Beside a planter an arm swings down and scratches a line for the next pass; this part is its outer end. The arm is a tube of 34.4 mm bore that ends 1,900 mm from its pivot, with a 12 mm cross bolt at 1,800 mm, which leans 25° from upright. At work the pivot is 520 mm above the bottom of the wheel tracks, the loose soil beside them stands about 50 mm higher, and the arm falls outward by 9°. The scratch must lie 2,660 mm out from the pivot, give or take 30, and the tip must trail so that it rides over stones. Snags pull with up to 500 N. One is needed on each side, 400 a year.

A tube of 33.7 mm slides into the arm with 0.7 mm of play, so the part can be one bent tube, bolted through a 13.5 mm hole. It reaches 200 mm into the arm, which takes the bending off the bolt.

At the scratch the arm's axis still runs about 95 mm above the bottom of the wheel tracks, so 45 mm above the soil. I bend the outer end by 60°, to a point 2,710 mm along the arm and 190 mm off its axis. The bend lies square to the bolt, so it points back and 25° down. That brings the tip 80 mm lower, so its edge cuts nearly 50 mm into the loose soil, and it trails.

A snag of 500 N at the tip works on 810 mm up to the arm's end. With a 2.6 mm wall that is about 220 MPa, so I take S355. The bend's radius is 100 mm, three times the tube's diameter, so the tube keeps its shape.

The part in FreeCAD (millimetres):

```python
"""Marker tine. From the arm's pivot: x out along the arm, y back and 25 degrees down, z along the cross bolt."""

import math
import FreeCAD as App
import Part
from FreeCAD import Vector

MARKER_L = 1900
MARKER_REACH = 2600
TINE = (110, 190)
LEFT, UP = Vector(1, 0, 0), Vector(0, 0, 1)
CLEAR = {3: 3.4, 4: 4.5, 5: 5.5, 6: 6.6, 8: 9, 10: 11, 12: 13.5, 16: 17.5, 20: 22}


def disc(d, origin, normal):
    return Part.Face(Part.Wire(Part.makeCircle(d / 2, origin, normal)))


def tube_section(d, wall, origin, normal):
    return disc(d, origin, normal).cut(disc(d - 2 * wall, origin, normal)).Faces[0]


EXTENSION_D = 33.7
OVERLAP = 200
EXTENSION = [(MARKER_L - OVERLAP, 0), (MARKER_REACH, 0, 100), (MARKER_REACH + TINE[0], TINE[1])]


def make_marker_tine():  # it scratches the groove that the next pass follows
    start, corner, end = (Vector(c[0], c[1], 0) for c in EXTENSION)
    r = EXTENSION[1][2]
    angle = math.atan2(TINE[1], TINE[0])
    setback = r * math.tan(angle / 2)
    bend_start = corner - LEFT * setback
    bend_end = corner + Vector(math.cos(angle), math.sin(angle), 0) * setback
    centre = bend_start + Vector(0, r, 0)

    section = tube_section(EXTENSION_D, 2.6, start, LEFT)
    straight = section.extrude(bend_start - start)
    section = section.translated(bend_start - start)
    bend = section.revolve(centre, UP, math.degrees(angle))
    section = section.rotated(centre, UP, math.degrees(angle))
    tip = section.extrude(end - bend_end)
    tine = straight.multiFuse([bend, tip]).removeSplitter()

    hole = Part.makeCylinder(CLEAR[12] / 2, 2 * EXTENSION_D, Vector(MARKER_L - OVERLAP / 2, 0, -EXTENSION_D))
    return tine.cut(hole)


result = make_marker_tine()
Part.show(result)
```
